A servo motor's stator core is stacked 76.3 mm long from this sheet, 1,308,000 sheets a year. The core is shrunk into an 88 H7 aluminium seat at 200 °C, and a 3 mm dowel on a diagonal reaches in to radius 43 to hold it against 19.8 N m. Inside it turns an eight-pole rotor, 50.5 mm across, at up to 5,000 rpm, with about 0.9 T in the gap.

It carries twelve coils, one to a tooth, each of 40 turns of wire 1.04 mm over the enamel, in 0.25 mm paper liners. The winder lays the wire with a 2 mm nozzle. End caps locate by 1.6 mm pegs on each tooth's middle line, at radii 27.3 and 40.5.

The field turns over at 333 Hz, so I use 0.35 mm electrical steel, stamped in a progressive die. The outside is 88.16 for the shrink fit, the bore 51.6 for a 0.55 mm gap. A tooth collects 13.5 mm of bore, so at 7 mm wide it runs at about 1.7 T.

Full coils come within about half a millimetre of each other in a slot, too close for the nozzle. So the yoke is sheared through at every slot, but for a 0.4 mm web at the rim, and one web is punched away. The core opens out into a straight chain with teeth 23 mm apart, then closes again.

Each web turns 30°. An oblong relief behind it spreads the bend over about 1.4 mm: 0.52 x 0.2 / 1.4 = 7.5% strain, against roughly 20% for the strip. The shrink fit presses the joints shut. Grooves behind the teeth, with floors at radius 42.7, take the winder's holder and the dowel.

CAD program (CadQuery, mm):

```python
"""Lamination. Twelve segments, linked by eleven hinges. The bonded stack is opened out straight, so that its teeth stand 23 apart and the winder's
2 mm nozzle has a lane of 5 between the full coils; then it is closed on a mandrel. The shrink fit presses its joints shut."""

import math
import cadquery as cq

STATOR_SEAT = 88
DOWEL_D = 3
TEETH = 12
TOOTH_PITCH = 360 / TEETH
LAYER_T = 0.35
STATOR_D, STATOR_BORE = STATOR_SEAT + 0.16, 51.6  # shrunk into the housing at 200 C
TOOTH_W, SLOT_OPENING, SLOT_CORNER = 7, 2.4, 0.5
SHOE_TIP, SHOE_ROOT, YOKE = 26.2, 28, 38.5  # from the axis, along the middle of a tooth
HINGE_WEB, JOINT_GAP, END_GAP = 0.4, 0.02, 0.8  # the yoke is sheared through at each slot, but for a web at the rim; one web is punched away
HINGE_W, HINGE_L = 0.8, 2  # the oblong relief behind each web, which spreads its bend
HINGE_OUT = STATOR_D / 2 - HINGE_WEB - HINGE_W / 2
BACK_GROOVE_W, BACK_GROOVE_FLOOR = DOWEL_D + 0.1, 42.7  # behind each tooth: for the winder's holder, the dowel and the resin
PEG_D = 1.6
PEGS_OUT = (27.3, 40.5)


def polar(radius, angle):
    return radius * math.cos(math.radians(angle)), radius * math.sin(math.radians(angle))


def turned(point, angle):
    x, y = polar(1, angle)
    return point[0] * x - point[1] * y, point[0] * y + point[1] * x


def slope(length, angle):
    return length * math.tan(math.radians(angle))


def outline(corners):
    """The outline through (x, y, corner radius) points, one layer thick."""
    plate = cq.Workplane("XY").polyline([corner[:2] for corner in corners]).close().extrude(LAYER_T)
    for x, y, radius in corners:
        if radius:
            plate = plate.edges("|Z").edges(cq.selectors.NearestToPointSelector((x, y, LAYER_T / 2))).fillet(radius)
    return plate


def slot_edge(out, gap):
    """How far beside the middle of the tooth a point lies that keeps gap from the middle of the slot."""
    return slope(out, TOOTH_PITCH / 2) - gap / math.cos(math.radians(TOOTH_PITCH / 2))


def tooth_side():
    """From the tip of the shoe along the flank to the root of the yoke."""
    return [(SHOE_TIP, slot_edge(SHOE_TIP, SLOT_OPENING / 2), 0.3), (SHOE_ROOT, TOOTH_W / 2, SLOT_CORNER), (YOKE, TOOTH_W / 2, SLOT_CORNER)]


def slot_corners():
    """One slot about +x, from inside the bore and back."""
    start = STATOR_BORE / 2 - 1.5
    side = [(*turned(corner, -TOOTH_PITCH / 2), corner[2]) for corner in [(start, slot_edge(start, SLOT_OPENING / 2), 0), *tooth_side()]]
    return [*side, (YOKE / math.cos(math.radians(TOOTH_PITCH / 2)), 0, 0), *[(x, -y, radius) for x, y, radius in reversed(side)]]


lamination = cq.Workplane("XY").circle(STATOR_D / 2).circle(STATOR_BORE / 2).extrude(LAYER_T)

slot = outline(slot_corners())
for i in range(TEETH):
    lamination = lamination.cut(slot.rotate((0, 0, 0), (0, 0, 1), (i + 0.5) * TOOTH_PITCH))

lamination = (
    lamination
    .polarArray((YOKE + HINGE_OUT) / 2, TOOTH_PITCH / 2, 360, TEETH)
    .rect(HINGE_OUT - YOKE, JOINT_GAP)
    .cutThruAll()
    .polarArray(HINGE_OUT, TOOTH_PITCH / 2, 360, TEETH)
    .slot2D(HINGE_L, HINGE_W, 90)
    .cutThruAll()
    .polarArray(HINGE_OUT + HINGE_L / 2, -TOOTH_PITCH / 2, 360, 1)
    .rect(HINGE_L, END_GAP)  # the two ends of the chain
    .cutThruAll()
    .polarArray(BACK_GROOVE_FLOOR + BACK_GROOVE_W / 2, 0, 360, TEETH)
    .rect(BACK_GROOVE_W, BACK_GROOVE_W)
    .cutThruAll()
)
for out in PEGS_OUT:
    lamination = lamination.polarArray(out, 0, 360, TEETH).circle(PEG_D / 2).cutThruAll()  # for the tooth caps' pegs and the stacking pins

result = lamination
```
